- Job: take torque from a 10-tooth pinion and hand it to the last pinion of a steering servo, with which it shares an axis.
- Input: module 0.3, 20°, profile shift +0.4, axes 8.1 mm apart, reduction 4.4.
- Output: the last pinion's stub, 1.8 mm long, with nine shortened teeth of module 0.4 and profile shift +0.4, 4.01 mm across their ground tips.
- Obstacle: the servo's output shaft, 6.5 mm in diameter, passes 10.2 mm from the wheel's axis.
- The wheel fills the stub's length.
- Load: 0.55 N m at stall, both ways, in grease.
- Yearly need: 5,000.

With 44 teeth the wheel measures 13.56 mm over its tips and passes the output shaft with 0.17 mm to spare. There is no room for a larger reduction here.

The teeth carry 0.55 / 0.0066 = 83 N on a 1.8 mm face, about 510 MPa at the root. That calls for 16MnCr5, case-hardened after hobbing, with its faces ground.

The hole is broached to the stub's nine involutes, so torque passes through flanks and not through friction. After the countersinks and the corner reliefs they bear over about 0.25 x 1.25 mm each. With 301 N between them, that is some 107 MPa. The flanks have 0.01 mm of play and the tips 0.01 mm of press, so the stub centres the wheel. Small round reliefs ease the corners, where a hardened part would otherwise tend to crack. The countersinks on both faces guide the stub in.

CAD program (FreeCAD, mm):

```python
"""Third wheel."""

import math
import FreeCAD as App
import Part
from FreeCAD import Vector


class Gear:
    def __init__(self, module, teeth, shift, addendum=1):
        self.module = module
        self.teeth = teeth
        self.shift = shift
        self.addendum = addendum

    @property
    def pitch_r(self):
        return self.module * self.teeth / 2

    @property
    def base_r(self):
        return self.pitch_r * math.cos(math.radians(PRESSURE_ANGLE))

    @property
    def tip_r(self):
        return self.pitch_r + self.module * (self.addendum + self.shift)

    @property
    def root_r(self):
        return self.pitch_r - self.module * (1.25 - self.shift)


PRESSURE_ANGLE, SHIFT, TOPPED, BACKLASH = 20, 0.4, 0.9, 0.012
WHEEL_3 = Gear(0.3, 44, -SHIFT)
LONG_PINION = Gear(0.4, 9, SHIFT, TOPPED)
WHEEL_3_FACE = 1.8
LONG_STUB_D = 4
LONG_HUB_D = 3.4
FLANK_PLAY = 0.01
KEY_RELIEF_R = 0.06
HUB_BEVEL = 0.1


def polar(centre, r, angle):
    return centre + Vector(r * math.cos(math.radians(angle)), r * math.sin(math.radians(angle)), 0)


ORIGIN = Vector(0, 0, 0)
AXIS = Vector(0, 0, 1)


def half_tooth(gear, r, thinned):
    """Half the angle, in degrees, that a tooth fills at radius r."""
    a = math.radians(PRESSURE_ANGLE)
    b = math.acos(min(1, gear.base_r / r))
    thick = gear.module * (math.pi / 2 + 2 * gear.shift * math.tan(a)) - thinned
    return math.degrees(thick / (2 * gear.pitch_r) + math.tan(a) - a - math.tan(b) + b)


def spline(points):
    curve = Part.BSplineCurve()
    curve.interpolate(points)
    return curve.toShape()


def teeth(gear, thinned=BACKLASH):
    """A gear's outline, with its first tooth on +x: two involutes, a land and a round root, patterned."""
    start, pitch = max(gear.root_r + 0.25 * gear.module, gear.base_r), 360 / gear.teeth
    radii = [start + (gear.tip_r - start) * f for f in (0, 0.15, 0.4, 0.7, 1)]
    left, right = ([polar(ORIGIN, r, side * half_tooth(gear, r, thinned)) for r in radii] for side in (1, -1))
    tooth = [
        spline(right),
        Part.Arc(right[-1], Vector(gear.tip_r, 0, 0), left[-1]).toShape(),
        spline(left),
        Part.Arc(left[0], polar(ORIGIN, gear.root_r, pitch / 2),
                 polar(ORIGIN, start, pitch - half_tooth(gear, start, thinned))).toShape(),
    ]
    return Part.Face(Part.Wire([edge.rotated(ORIGIN, AXIS, k * pitch) for k in range(gear.teeth) for edge in tooth]))


def hub_keys(pinion, stub_d, hub_d, depth):
    """The broached hole that takes a pinion's turned-down teeth: their own involutes, with a round relief in each corner."""
    thinned, r = BACKLASH - FLANK_PLAY, stub_d / 2
    # The stub's seam lies between two teeth, and each relief's seam faces the axis, so no wall is split
    stub = Part.makeCylinder(r, depth).rotated(ORIGIN, AXIS, 180 / pinion.teeth)
    hole = teeth(pinion, thinned).extrude(Vector(0, 0, depth)).common(stub)
    relief = Part.makeCylinder(KEY_RELIEF_R, depth, Vector(-r, 0, 0))
    tools = [Part.makeCylinder(hub_d / 2, depth)]
    for side in (1, -1):
        for k in range(pinion.teeth):
            angle = k * 360 / pinion.teeth + side * half_tooth(pinion, r, thinned)
            tools.append(relief.rotated(ORIGIN, AXIS, 180 + angle))
    return hole.fuse(tools)


gear = WHEEL_3
face = WHEEL_3_FACE
mate = LONG_PINION
stub_d = LONG_STUB_D
hub_d = LONG_HUB_D

part = teeth(gear).extrude(Vector(0, 0, face))
part = part.cut(hub_keys(mate, stub_d, hub_d, face))

# 90 degree countersinks at both ends of the hole
sink_r = stub_d / 2 + HUB_BEVEL
part = part.cut(Part.makeCone(0, sink_r, sink_r, Vector(0, 0, face - sink_r)))
part = part.cut(Part.makeCone(sink_r, 0, sink_r))

result = part
Part.show(result)
```
